We need a roof over the two wheels on one side of an outdoor robot, to keep mud and stones out of the air space above and to back up the plastic pod outside it when someone shoves the pod with 150 N.

The datum is midway between two M4 threads, 260 mm apart on a level line in the upright frame's outer face. The tyres are 250 mm in diameter and lie 41 to 111 mm out from that face. Their axles are 123 mm below the datum, 181 mm ahead and 159 mm behind. At 16 mm above the datum the pod's inside is about 98 mm out, and it closes in about 248 mm ahead and behind. The yearly need is 300, for left and right sides together.

A flat roof with one flange does both jobs, so I laser-cut it from 2 mm 5052 aluminium and bend it once; no tool is needed for 300 a year. Its underside is 14 mm above the datum and the tyres' tops are 2 mm above it, which leaves 12 mm for mud.

The roof reaches 94 mm out, almost 4 mm short of the pod. A shove closes that gap and then meets the sheet edge-on, its stiff direction, and the push runs straight into the frame. At 484 mm long it nearly fills the pod.

The 26 mm flange hangs down against the frame, with two 5 mm holes for the M4 screws. The piece is symmetrical end to end, so turning it round makes it fit the other side.

The model, in CadQuery:

```python
"""Mudguard. Roofs the wheels of one side, and backs the pod against a knock

x points out from the frame and z up; the brief's datum is at (151, 0, 248).
"""

import cadquery as cq

TUB_X = 148
PLATE_T = 3
GUARD_X = 245
GUARD_Z = 264
GUARD_L = 484
GUARD_T = 2
GUARD_SCREWS = [(-130, 248), (130, 248)]


x = TUB_X + PLATE_T
part = (
    cq.Workplane("XZ")
    .polyline([
        (GUARD_X, GUARD_Z),
        (x, GUARD_Z),
        (x, GUARD_Z - 26),
        (x + GUARD_T, GUARD_Z - 26),
        (x + GUARD_T, GUARD_Z - GUARD_T),
        (GUARD_X, GUARD_Z - GUARD_T),
    ])
    .close()
    .extrude(GUARD_L / 2, both=True)
)
part = part.edges("|Y").edges(cq.selectors.NearestToPointSelector((x + GUARD_T, 0, GUARD_Z - GUARD_T))).fillet(GUARD_T)
part = part.edges("|Y").edges(cq.selectors.NearestToPointSelector((x, 0, GUARD_Z))).fillet(2 * GUARD_T)

screws = cq.Workplane("YZ", origin=(x, 0, 0)).pushPoints(GUARD_SCREWS).circle(5 / 2).extrude(GUARD_T)

result = part.cut(screws)
```
